When the crank of a rotary table is turned one way, its worm shaft pulls against the end of its bearing sleeve. A washer is needed between that end and the shaft's locknut.

- The shaft is 16 mm in diameter.
- The sleeve's end is cast iron, 25 mm across, with a 16 mm bore.
- The locknut is steel, 21 mm across flats. The shaft's 16 mm journal ends 1.5 mm beyond the sleeve, and the nut must not run up against it.
- A collar with a 25 mm bore surrounds the washer.
- The thrust is 667 N at up to 120 turns a minute, with a little oil.
- The nut sets the end play to about 0.01 mm, so the faces must be flat and parallel.

The nut turns with the shaft and the sleeve stands still, so one face has to slide under load with little oil. Tin bronze does that against both iron and steel, and it keeps the nut's corners off the sleeve.

At 24 mm outside the washer covers almost the whole end of the sleeve and clears the collar by 0.5 mm all round. The 16.2 mm bore slips freely over the shaft. That leaves about 245 mm² of contact, so 667 N gives 2.7 MPa, and at 120 turns a minute the mean sliding speed is only about 0.13 m/s.

It is 3 mm thick, which keeps the nut 1.5 mm clear of the journal's end. It is turned from bar and faced on both sides. Only one outer edge is chamfered; the other face stays full width for the sleeve.

CAD program (build123d, mm):

```python
"""Thrust washer."""

from build123d import *

RELIEF_R = 0.75
JOURNAL_D = 16
THRUST_WASHER_D = 24
THRUST_WASHER_T = 3


def chamfered(points):
    """Corners (r, z) of a half section; a corner (r, z, c) is broken by c."""
    corners = []
    for k, (r, z, *c) in enumerate(points):
        if not c:
            corners.append((r, z))
            continue
        for other in points[k - 1], points[(k + 1) % len(points)]:
            step = (Vector(other[:2]) - Vector(r, z)).normalized() * c[0]
            corners.append((r + step.X, z + step.Y))
    return corners


def half_section(points, round_at=()):
    """round_at: radii of the grooves whose corners are rounded."""
    with BuildSketch(Plane.XZ) as section:
        Polygon(*chamfered(points), align=None)
        for r in round_at:
            fillet(section.vertices().filter_by_position(Axis.X, r - 0.01, r + 0.01), RELIEF_R)
    return section.sketch


def washer_section(outer, bore, thickness):
    return [(bore / 2, 0), (outer / 2, 0), (outer / 2, thickness, 0.5), (bore / 2, thickness)]


THRUST_WASHER = washer_section(THRUST_WASHER_D, JOURNAL_D + 0.2, THRUST_WASHER_T)
section = THRUST_WASHER

with BuildPart() as piece:
    revolve(half_section(section), Axis.Z)

result = piece.part
```
